Design the chamber floor of a bead extractor. Datum: its top face, midway between two 96-well plates centred at x ±66; y rearward.

From each plate's centre:
- Heater strips, 7 x 76 mm, rise through the floor at x ±4.5 and ±49.5. Flush rubber aprons, 0.5 mm thick, surround them: 15.8 x 84.8 round each outer strip, 24.8 x 84.8 round the inner pair.
- Their carrier hangs from (±27, ±28) and (±27, 0). Its top rides at z -7, and the floor must stop it 1 mm higher.
- Well A1 is rear left; mark it.

From the datum:
- Posts: (±153, -46 and 34).
- Plate guides: (0 and ±134.2, ±32).
- Latch springs: (127 and -5, 7.5 and 21.5), repeated by a half turn.
- Rear bar: (0 and ±135, 62.5).
- Liner walls: x ±165, y 75, with screws at z -3: y -63 and 52 in the sides, x ±110 in the rear. Front plate: y -87.

A stalled drive presses 115 N on a plate. Ethanol, UV. 600 yearly.

Everything that locates the plates and heaters meets in this floor, so it is one milled plate of 6061, anodised against ethanol.

The carriers set its thickness. They ride 7 mm below the top and must stop after rising 1 mm, which leaves 6 mm. At worst, 115 N midway between the posts gives 115 x 306 / 4 = 8.8 N m. Beside the openings 79.5 mm of plate remain: 8,800 / 477 = 18 MPa.

Each plate has three openings, 82 mm long: two 13 mm wide, and one of 22 mm for the inner pair of strips. They leave the rubber 3 mm to flex round each outer strip and round the inner pair. A rebate 0.5 mm deep and 1.5 mm wide takes the apron's rim flush, so a cloth doesn't catch.

Latch springs, side guides and carriers use M3 threads through the plate. Six more in its edges hold the liner, with 1.5 mm of metal above and below. A dimple, 2.4 mm across, marks each A1.

The model, in build123d:

```python
"""Deck. The brief's datum lies at (0, 108, 83) here."""

from build123d import *

PY = (0, 1, 0)
NZ = (0, 0, -1)
CUT = Mode.SUBTRACT
DOWN = (Align.CENTER, Align.CENTER, Align.MAX)
PITCH = {2.5: 0.45, 3: 0.5, 4: 0.7}                     # metric coarse threads
CLEAR3 = 3.4
CLEAR4 = 4.5
SKIN = 1
SHEET = 2
PLATE = 6
FACE = 19
FIT = 0.5
CHAMBER_X = 165
DECK = 83
BACK_WALL = 183
WELL = 9
NEST_W = 86.2
NEST_X = 66
NEST_Y = 108
LEDGE = 7
STRIP_X = [WELL * (column - 6.5) for column in (1, 6, 7, 12)]
GUIDE_SCREW_Y = 32
SIDE_SCREW_X = 2.2
BAR_W = 25
LATCH_T = 0.3
LATCH_FOOT = 8
LATCH_Y = 14.5
STRIP_W = 7
STRIP_L = 76
APRON_T = 0.5
APRON_W = 4.5
APRON_FREE = 3
A1_MARK = 1.2
CARRIER_PINS, CARRIER_STOPS = ([(x, y) for x in (-27, 27) for y in ys] for ys in ((-28, 28), (0,)))


def spots(points, way):
    """Places whose z axis points along way, as a screw's does toward its head."""
    return [Plane(point, z_dir=way).location for point in points]


def sunk(places, depth):
    return [place * Pos(0, 0, -depth) for place in places]


def within(frames, places):
    return [frame * place for frame in frames for place in places]


def flat(points, z=0):
    return [Pos(x, y, z) for x, y in points]


NESTS = [Pos(side * NEST_X, NEST_Y) for side in (-1, 1)]
SIDE_GUIDES = [Pos(0, NEST_Y, DECK) * Rot(0, 0, turn) * Pos(2 * NEST_X, 0) for turn in (180, 0)]
CENTRE_GUIDE = Pos(0, NEST_Y, DECK)
APRONS = {1: within(NESTS, flat([(x, 0) for x in STRIP_X[::3]], DECK - APRON_T)), 2: sunk(NESTS, APRON_T - DECK)}      # round one strip, and round two
A1_MARKS = within(NESTS, [Pos(STRIP_X[0], NEST_W / 2 + 3, DECK)])
POST_BOLTS = flat([(x, y) for x in (-153, 153) for y in (62, 142)], DECK)
LINER_BOLTS = [place for side in (-1, 1) for place in spots([(side * (CHAMBER_X + SKIN), y, DECK - PLATE / 2) for y in (45, 160)], (side, 0, 0))]
LINER_BOLTS += spots([(x, BACK_WALL + SKIN, DECK - PLATE / 2) for x in (-110, 110)], PY)
SIDE_GUIDE_BOLTS = flat([(SIDE_SCREW_X, y) for y in (-GUIDE_SCREW_Y, GUIDE_SCREW_Y)], LEDGE)
CENTRE_GUIDE_BOLTS = spots([(0, y, -PLATE) for y in (-GUIDE_SCREW_Y, GUIDE_SCREW_Y)], NZ)
BAR_BOLTS = spots([(x, BACK_WALL - BAR_W / 2, DECK - PLATE) for x in (-135, 0, 135)], NZ)
GUIDE_LATCH = Pos(0, LATCH_Y)
CENTRE_LATCHES = [Rot(0, 0, turn) * GUIDE_LATCH for turn in (0, 180)]
PLATE_LATCHES = within(SIDE_GUIDES, [GUIDE_LATCH]) + within([CENTRE_GUIDE], CENTRE_LATCHES)
LATCH_BOLTS = flat([(3 - LATCH_FOOT, y) for y in (-7, 7)], LATCH_T)
CARRIER_BOLTS, CARRIER_STOP_BOLTS = (within(NESTS, spots([(x, y, DECK - PLATE) for x, y in pins], NZ)) for pins in (CARRIER_PINS, CARRIER_STOPS))


def block(x0, x1, y0, y1, z0, z1, mode=Mode.ADD):
    with Locations((min(x0, x1), min(y0, y1), min(z0, z1))):
        Box(abs(x1 - x0), abs(y1 - y0), abs(z1 - z0), align=Align.MIN, mode=mode)


def drill(places, d, depth):
    with Locations(*places):
        Cylinder(d / 2, depth, align=DOWN, mode=CUT)


def tap(places, d, depth):
    """A blind thread, with its core hole three pitches deeper."""
    drill(places, d, depth)
    drill(places, d - PITCH[d], depth + 3 * PITCH[d])


def strips_outline(count, margin):
    with BuildSketch() as outline:
        RectangleRounded((count - 1) * WELL + STRIP_W + 2 * margin, STRIP_L + 2 * margin, 2.6)
    return outline.sketch


with BuildPart() as deck:
    block(-CHAMBER_X, CHAMBER_X, FACE + SHEET + FIT, BACK_WALL, DECK - PLATE, DECK)
    for count, places in APRONS.items():
        for place in places:
            extrude(place * strips_outline(count, APRON_W), APRON_T, mode=CUT)
            extrude(place * strips_outline(count, APRON_FREE), -PLATE, mode=CUT)
    with Locations(*A1_MARKS):
        Cone(0, A1_MARK, A1_MARK, align=DOWN, mode=CUT)
    drill(POST_BOLTS + BAR_BOLTS, CLEAR4, PLATE)
    drill(within([CENTRE_GUIDE], CENTRE_GUIDE_BOLTS), CLEAR3, PLATE)
    drill(sunk(within(SIDE_GUIDES, SIDE_GUIDE_BOLTS), LEDGE) + sunk(within(PLATE_LATCHES, LATCH_BOLTS), LATCH_T), 3, PLATE)
    drill(CARRIER_BOLTS + CARRIER_STOP_BOLTS, 3, PLATE)
    tap(sunk(LINER_BOLTS, SKIN), 3, 6)

result = deck.part
```
